The wrist of a lunar digging arm needs a housing for its output bearings. It also clamps the reducer's toothed ring. Heights are from the joint's worm axis, in mm.

- Below: an aluminium housing with its face at 13 and a 49.96 pilot up to 15.
- Toothed ring: 50 outside, from 15 to 21, with six 3.5 holes on a 44 circle. M3 threads in the housing lie behind them.
- A flexing cup turns inside the ring and needs a 38 bore above it.
- Two steel angular-contact bearings, 52 outside and 7 wide, at 25 to 32 and 33.5 to 40.5, each with a 1.5 spacer under it.
- A threaded retainer, M53 x 0.5, fills 40.5 to 44. The next link turns at 45.
- Torque up to 36 N m. Bearing preload must last from -40 to 60 °C.
- Two a year.

The bearings' preload settles the material. From 20 to -40 °C an aluminium seat of 52 mm would shrink about 0.04 mm more than the steel rings and squeeze them. Titanium stays within about 0.005 mm.

Every diameter shares one axis, so the piece is turned from bar, and then six holes are drilled.

A 2.5 mm web divides it. Below the web, a 50 mm bore centres on both pilot and ring. Above it are the 52 mm bearing seat, a relief groove and the retainer's thread. Countersunk M3 screws through the web clamp the ring to the housing, with their heads below the spacer.

The lower edge stops at 13.2, 0.2 mm clear of the housing's face, so the screws press on the ring and not on the rim. The outside is 56 mm, which leaves 2 mm of wall round the bearings and 1.4 mm at the groove.

The model, in FreeCAD:

```python
"""Barrel."""

from math import cos, hypot, radians, sin

import FreeCAD as App
import Part
from FreeCAD import Vector

CLEAR = {2: 2.4, 2.5: 2.9, 3: 3.4, 4: 4.5, 5: 5.5}
SUNK_HEAD = 2.24  # ISO 10642, in diameters
LEAD_IN = 0.4
EDGE = 0.2
HOUSING_HALF = 13
SPLINE_Z = 15
BARREL_WEB = 2.5
RELIEF = 1.1
SEAT_LEAD_IN = (0.5, 0.6)


class Size:
    """An actuator round one size of strain wave cup set, with the heights and diameters that follow."""

    def __init__(self, spline_d, spline_width, spline_screws, cup_room, bearing, spacer, nut, barrel_d):
        self.spline_d, self.spline_screws = spline_d, spline_screws
        self.cup_room, self.bearing, self.barrel_d = cup_room, bearing, barrel_d
        bore, outside, width = bearing
        self.spline_top = SPLINE_Z + spline_width
        self.web_top = self.spline_top + BARREL_WEB
        self.lower_bearing = self.web_top + spacer
        self.upper_bearing = self.lower_bearing + width + spacer
        self.nut_z = self.upper_bearing + width
        self.barrel_top = self.nut_z + nut
        self.retainer_thread = outside + 1
        self.relief = (self.nut_z - 0.9, self.nut_z - 0.9 + RELIEF)


LIGHT = Size(spline_d=50, spline_width=6, spline_screws=(44, 6, 30),
             cup_room=(38, 17.1), bearing=(40, 52, 7), spacer=1.5, nut=3.5, barrel_d=56)


def chamfered(corners):
    """Points of a closed outline; a third number at a corner is its chamfer."""
    points = []
    for before, (u, v, *cut), after in zip(corners[-1:] + corners[:-1], corners, corners[1:] + corners[:1]):
        for p in (before, after) if cut else ():
            share = cut[0] / hypot(p[0] - u, p[1] - v)
            points.append((u + (p[0] - u) * share, v + (p[1] - v) * share))
        points += [] if cut else [(u, v)]
    return points


def half_section(corners):
    """The face of a turned piece, from (diameter, z[, chamfer])."""
    points = [Vector(x, 0, z) for x, z in chamfered([(d / 2, *rest) for d, *rest in corners])]
    return Part.Face(Part.makePolygon(points + points[:1]))


def polar(r, angle):
    return r * cos(radians(angle)), r * sin(radians(angle))


def circle_of(pcd, count, start=0):
    return [polar(pcd / 2, start + k * 360 / count) for k in range(count)]


def bored(d, depth, lead_in):
    """The room of a plain hole that goes down from z = 0."""
    room = Part.makeCylinder(d / 2, depth, Vector(0, 0, -depth))
    cone = Part.makeCone(d / 2, d / 2 + lead_in, lead_in, Vector(0, 0, -lead_in))
    return room.fuse(cone).removeSplitter()


def spline_holes(size):
    return circle_of(*size.spline_screws)


def barrel_section(size):
    """The wrist's barrel is plain outside."""
    d, top, seat, screw = size.barrel_d, size.barrel_top, size.bearing[1], size.retainer_thread
    groove, thread = size.relief
    return [(size.spline_d, HOUSING_HALF + 0.2, LEAD_IN), (d, HOUSING_HALF + 0.2, EDGE), (d, top, LEAD_IN),
            (screw, top, EDGE), (screw, thread), (screw + 0.2, thread), (screw + 0.2, groove), (seat + SEAT_LEAD_IN[0], groove), (seat, groove - SEAT_LEAD_IN[1]),
            (seat, size.web_top), (size.cup_room[0], size.web_top), (size.cup_room[0], size.spline_top), (size.spline_d, size.spline_top)]


size = LIGHT

barrel = half_section(barrel_section(size)).revolve(Vector(0, 0, 0), Vector(0, 0, 1), 360)
hole = bored(CLEAR[3], BARREL_WEB, (3 * SUNK_HEAD - CLEAR[3]) / 2)
barrel = barrel.cut([hole.translated(Vector(*p, size.web_top)) for p in spline_holes(size)])

result = barrel.removeSplitter()
Part.show(result)
```
